On top of a drone's stack of circuit boards, a small shelf carries the radio receiver. Positions in mm from the stack's centre.

The stack ends in four spacers at (±15.25, ±15.25). M3 screws with 5.7 mm heads come down through the shelf and through them into the stack. The receiver measures 12 x 22 x 4, weighs 2 g and is fixed with tape. Its leads leave its rear end. It should lie flat beside the screw heads, where an opening in the frame above (x from 9.5 to 32, y within ±27.5) lets a finger reach it. The frame's underside is 6.4 above the spacers. Two 1.4 mm leads climb from the board below at the middle of the rear side, and a cable loom passes beyond y 32. The shelf must not short the boards or screen the receiver. 400 a year.

With only 6.4 mm above the spacers and a 4 mm receiver, the shelf has to be thin. I take 2 mm phenolic laminate, which leaves 0.4 mm for the tape. It neither conducts nor screens, and 2 g asks nothing of its strength. It is routed from sheet.

In the middle of the shelf the receiver would lie under the frame, out of reach. Further out its 22 mm would just go between the screw heads, which are 24.8 mm apart, but its leads would come up against one. So it sits outside them: a head ends at x 18.1, and a 12 mm receiver centred at 25.5 covers 19.5 to 31.5. So the shelf is 66 mm wide. It is 58 mm long, which keeps it 3 mm from the loom.

A half-round notch, 10 mm across, in the rear edge lets the leads come up without bending round the outside. The front edge has the same notch, so the piece fits either way round. Four 3.4 mm holes take the screws, and the corners are rounded to 6 mm.

CAD program (FreeCAD, mm):

```python
"""Deck."""

import FreeCAD as App
import Part
from FreeCAD import Vector

CLEAR = {2: 2.4, 3: 3.4, 4: 4.5, 5: 5.2}
DECK_W, DECK_L, DECK_T, DECK_R, DECK_NOTCH_D = 66, 58, 2, 6, 10
STACK_SQUARE = 30.5


def four(x, y):
    """A point and its mirror images."""
    return [(x, -y), (-x, -y), (-x, y), (x, y)]


STACK_HOLES = four(STACK_SQUARE / 2, STACK_SQUARE / 2)

part = Part.makeBox(DECK_W, DECK_L, DECK_T, Vector(-DECK_W / 2, -DECK_L / 2, 0))
corners = [e for e in part.Edges if e.BoundBox.ZLength > DECK_T / 2]
part = part.makeFillet(DECK_R, corners)

for y in (-DECK_L / 2, DECK_L / 2):
    part = part.cut(Part.makeCylinder(DECK_NOTCH_D / 2, DECK_T, Vector(0, y, 0)))

for x, y in STACK_HOLES:
    part = part.cut(Part.makeCylinder(CLEAR[3] / 2, DECK_T, Vector(x, y, 0)))

result = part
Part.show(result)
```
